Behind the panel of a vacuum pump, this fitting joins a gauge to the hose between the user's connection and the pump. The gauge has a brass G1/4 stud, 11 mm long, pointing straight back. Its flat end seals on a 6 x 2.5 mm O-ring, to be squeezed to 2 mm. One hose of 6 mm bore leaves straight down and another straight up, square to the stud, and these directions must come right when the fitting is tight. The motor leaves at least 18 mm of room behind the stud's end. Full vacuum and solvent vapour act on it. Each product has two, which makes 8,000 a year.

A taper thread would end at any angle, but here the arms must point up and down. The O-ring under the stud solves that. The arms are alike, so they come right at every half turn, and one such place always lies between a sixth of a turn short of the drawn depth and a third of a turn past it. There the stud is at most 1.337 / 6 = 0.22 mm too far out or 1.337 / 3 = 0.45 mm too deep, and the ring, squeezed by 0.5 mm as drawn, is squeezed by 0.28 to 0.95 mm and still seals. The most is 38% of its thickness, above the usual 30%, but the ring then fills only about 83% of its room. It lies in a plain seat 11.4 mm wide, below the thread.

The stud enters 9 mm deep, in a socket with 3 mm of wall or more. The two arms lie on one line, 7 mm behind the stud's end, and reach only 4.2 mm further back, so the motor stays clear. Each ends in a 13 mm barb with 7 mm teeth. The bore is 4 mm at the tips and narrows a little towards the middle; a 3 mm hole leads to the gauge.

It is moulded in polypropylene, with a pin from each side and a threaded core that unscrews.

The part in build123d (millimetres):

```python
"""Tee. The arms cross at the origin, 7 mm behind the end of the gauge's stud; z points forward to the gauge, and y up."""

from build123d import *

WALL = 3  # round the socket's thread, at its mouth
HOSE = 6
BORE, BARB_L, TOOTH = 4, 13, 4
GAUGE_CORE = 11.4
GAUGE_SEAT = 1.2
GAUGE_THREAD = 13.16
TEE_FLOOR, TEE_H, TEE_ROOT = 5, 16, 11
UP = (Align.CENTER, Align.CENTER, Align.MIN)
CUT = Mode.SUBTRACT


def turned(*outline):
    """A solid of revolution about Z, from (radius, z) corners."""
    with BuildPart() as body:
        with BuildSketch(Plane.XZ):
            Polygon(*outline, align=None)
        revolve(axis=Axis.Z)
    return body.part


def barb(root, way, hose=HOSE, length=BARB_L):
    """The outline of a hose barb, from its root to its tip."""
    teeth = [p for s in range(1, length, TOOTH) for p in ((hose / 2, s), (hose / 2 + 0.5, s + 0.6))]
    return [(r, root + way * s) for r, s in [(hose / 2, 0), *teeth, (hose / 2, length)]]


def waterway(start, tip):
    """The bore of a moulded barb, widest at the tip."""
    return turned((0, start), (BORE / 2 - 0.01 * abs(tip - start), start), (BORE / 2, tip), (0, tip))


TEE_ARMS = [Rot(90, 0, 0), Rot(-90, 0, 0)]  # down to the user's connection, up to the pump

with BuildPart() as tee:  # its branch is a G1/4 socket for the gauge
    Cone(GAUGE_THREAD / 2 + WALL + 0.3, GAUGE_THREAD / 2 + WALL, TEE_H, align=UP)
    with Locations(*TEE_ARMS):
        add(turned((0, 0), (4.2, 0), (4.2, TEE_ROOT), *barb(TEE_ROOT, 1), (0, TEE_ROOT + BARB_L)))
        add(waterway(0, TEE_ROOT + BARB_L), mode=CUT)
    add(turned((0, 0), (1.4, 0), (1.5, TEE_FLOOR), (GAUGE_CORE / 2, TEE_FLOOR), (GAUGE_CORE / 2, TEE_FLOOR + GAUGE_SEAT),
               (GAUGE_THREAD / 2, TEE_FLOOR + GAUGE_SEAT), (GAUGE_THREAD / 2, TEE_H), (0, TEE_H)), mode=CUT)

result = tee.part
```
